One side of a robotic hand hangs on a servo; the other side needs a plain pivot, and this is it. The hand's nylon ear is 4.2 mm thick with a reamed 6.1 mm hole, and swings 35° either way. Its inner face stands 1.6 mm from a flat on the forearm's neck. The pivot comes down this flat, 9.4 mm wide, together with the hand.

An M3 button-head screw (head 5.7 × 1.65 mm) goes through into a locking nut in the neck. It must be tight without gripping the ear, and its head may not stand out of the ear. The servo alone locates the hand sideways, so the ear has to be free to shift a little.

Stalled tendons load the ear with about 90 N across the axis. It runs dry, indoors. Quantity: 100 a year.

The screw has to clamp something other than the ear, so I use a flanged bush: the screw presses it to the neck and the ear turns on it. Free-cutting brass turns easily and runs dry against nylon.

The shank is 6 mm, which leaves 0.1 mm in the ear. The flange is 9 mm across, to pass down the 9.4 mm flat, and 0.8 mm thick. That is half of the 1.6 mm gap, so the ear keeps 0.8 mm of float.

The whole length is 4.1 mm. With the 1.65 mm head it comes to 5.75, just inside the ear's outer face at 5.8. That holds only while the ear stands 1.6 mm from the flat: when it shifts inward by its whole 0.8 mm of float, its outer face comes to 5.0 and the head would stand 0.75 mm out. So I ask the hand's designer for a rim round the hole on the ear's outside, 1 mm high and 10 mm across, which makes the ear 5.2 mm thick there. The ear doesn't have this rim yet and must get it before the bush is made; without it the head misses the brief. With the ear fully inward the rim's face comes to 6.0, and the head stays 0.25 mm inside, which leaves room for the nylon's tolerance. The bush is drawn for this ear: a shank 0.8 mm shorter would hide the head too, but it would bear on only 1.4 mm and send the screw's end 0.8 mm deeper into the neck. The head is smaller than the ear's hole, so it doesn't hold the ear either.

About 2.2 mm of shank bears in the ear: 90 / (6 × 2.2) = 7 MPa at stall. A 0.3 mm chamfer leads it in, and the bore is 3.2 mm for the screw.

CAD program (OpenSCAD, mm):

```openscad
// Wrist bush. The pivot screw clamps its flange to the neck, and the ear turns on it.

$fn = 96;

bush_d = 6;
bush_bore = 3.2;
bush_l = 4.1;
bush_edge = 0.3;
bush_flange_d = 9;
bush_flange_t = 0.8;

rotate_extrude()
    polygon([
        [bush_bore / 2, 0],
        [bush_flange_d / 2, 0],
        [bush_flange_d / 2, bush_flange_t],
        [bush_d / 2, bush_flange_t],
        [bush_d / 2, bush_l - bush_edge],
        [bush_d / 2 - bush_edge, bush_l],
        [bush_bore / 2, bush_l]
    ]);
```
